This pinion drives the output gear of a servo and carries the highest tooth load in it. Heights are from the gearbox deck.

- It turns on a fixed, hardened 2 mm pin, greased, at about 270 rpm. It rests on another pinion's end at 3.2 mm, and a bush limits it at 8.8 mm.
- Output gear: 33 teeth of module 0.5, 20 degrees, no shift, 11.2 mm away, from 2.8 to 6.5 mm high. Reduction 3 : 1.
- Tooth force at stall: 650 N, in both directions.
- It is driven by a hardened wheel, 7.2 to 8.7 mm high, that is fixed to it. The wheel's bore can be given any shape up to 5.4 mm across. Torque 1.9 N m.
- A drum, 10.2 mm across, turns 9.1 mm away.
- Indoors; 3,000 a year.

Three to one against 33 teeth gives 11. The centres are 0.2 mm wider than standard, and a shift of 0.42 takes that up and also keeps so few teeth from being undercut. The tips reach 6.92 mm, 0.54 mm clear of the drum.

The teeth share 3.3 mm of width with the output gear, so 650 N gives 650 / (3.3 × 0.5) = 394 MPa before the tooth's form is counted. That calls for case-hardened 16MnCr5. The rim between pin bore and tooth root is 1.3 mm thick.

The pinion is 5.5 mm long and hobbed from end to end. Its top 1.5 mm is turned down to 5.43 mm, which leaves eleven stub teeth to press into matching slots in the wheel. The stubs are kept soft in hardening, so the hard slots size them and all share the torque.

The bore is 2.02 mm, just enough play for grease.

The model, in CadQuery:

```python
"""Final pinion, drawn upside down: z = 0 is its top end, 8.7 mm above the deck.

The heights 34.2 and 30.2 are from the servo's underside, 27 mm below the deck.
"""

from math import acos, cos, pi, radians, sin, tan
import cadquery as cq

SPIGOT_PRESS = 0.03  # on the tips of a pinion's stub teeth, in its wheel
PIN_RUN = 0.02  # a pinion on its pin, greased
EDGE = 0.1
BACKLASH = 0.01  # off each gear's tooth thickness; with the play of pins and bearings the output has 0.7 degrees at most


class Teeth:
    def __init__(self, module, count, shift=0, pressure_angle=20, topped=0, backlash=BACKLASH):
        self.module = module
        self.count = count
        self.shift = shift
        self.pressure_angle = pressure_angle
        self.topped = topped  # off the tips, on the diameter
        self.backlash = backlash

    @property
    def tip_d(self):
        return round(self.module * (self.count + 2 + 2 * self.shift) - self.topped, 3)

    @property
    def root_d(self):
        return round(self.module * (self.count - 2.5 + 2 * self.shift), 3)


FINAL_PINION = Teeth(0.5, 11, 0.42)
UPPER_WHEEL_Z, UPPER_WHEEL_T = 34.2, 1.5
FINAL_PINION_Z = 30.2
PINION_TOP_Z = UPPER_WHEEL_Z + UPPER_WHEEL_T
FINAL_SPIGOT_D = 5.4
CENTRE_PIN_D = 2


def polar(r, angle):
    return r * cos(angle), r * sin(angle)


def gear_outline(teeth):
    """Involute spur teeth, the first on +x."""
    alpha, step = radians(teeth.pressure_angle), 2 * pi / teeth.count
    pitch_r, tip_r, root_r = teeth.module * teeth.count / 2, teeth.tip_d / 2, teeth.root_d / 2
    base_r = pitch_r * cos(alpha)  # outside the root circle
    thickness = teeth.module * (pi / 2 + 2 * teeth.shift * tan(alpha)) - teeth.backlash
    radii = [base_r + (tip_r - base_r) * (k / 4) ** 1.5 for k in range(5)]
    flank = [(r, thickness / 2 / pitch_r + tan(alpha) - alpha - tan(acos(base_r / r)) + acos(base_r / r)) for r in radii]
    root_half = flank[0][1]
    outline = cq.Workplane("XY").moveTo(*polar(root_r, -root_half))
    for centre in (k * step for k in range(teeth.count)):
        rising = [polar(r, centre - half) for r, half in flank]
        falling = [polar(r, centre + half) for r, half in reversed(flank)]
        outline = (
            outline.lineTo(*rising[0])
            .spline(rising[1:], includeCurrent=True)
            .threePointArc(polar(tip_r, centre), falling[0])
            .spline(falling[1:], includeCurrent=True)
            .lineTo(*polar(root_r, centre + root_half))
            .threePointArc(polar(root_r, centre + step / 2), polar(root_r, centre + step - root_half))
        )
    return outline.close()


def turned(*profile):
    """A round piece, from the (diameter, height) corners of its half section."""
    return (
        cq.Workplane("XZ")
        .polyline([(d / 2, z) for d, z in profile])
        .close()
        .revolve(360, (0, 0, 0), (0, 1, 0))
    )


def pinion_blank(teeth, bore, length, spigot_d, spigot_l):
    """A pinion with its lower end turned down; the stubs of its teeth key it to the wheel."""
    spigot, d = spigot_d + SPIGOT_PRESS, teeth.tip_d + 2 * EDGE
    return turned((bore, 0), (spigot - 2 * EDGE, 0), (spigot, EDGE), (spigot, spigot_l), (d, spigot_l), (d, length), (bore, length))


length = PINION_TOP_Z - FINAL_PINION_Z
blank = pinion_blank(FINAL_PINION, CENTRE_PIN_D + PIN_RUN, length, FINAL_SPIGOT_D, UPPER_WHEEL_T)

result = blank.intersect(gear_outline(FINAL_PINION).extrude(length))
```
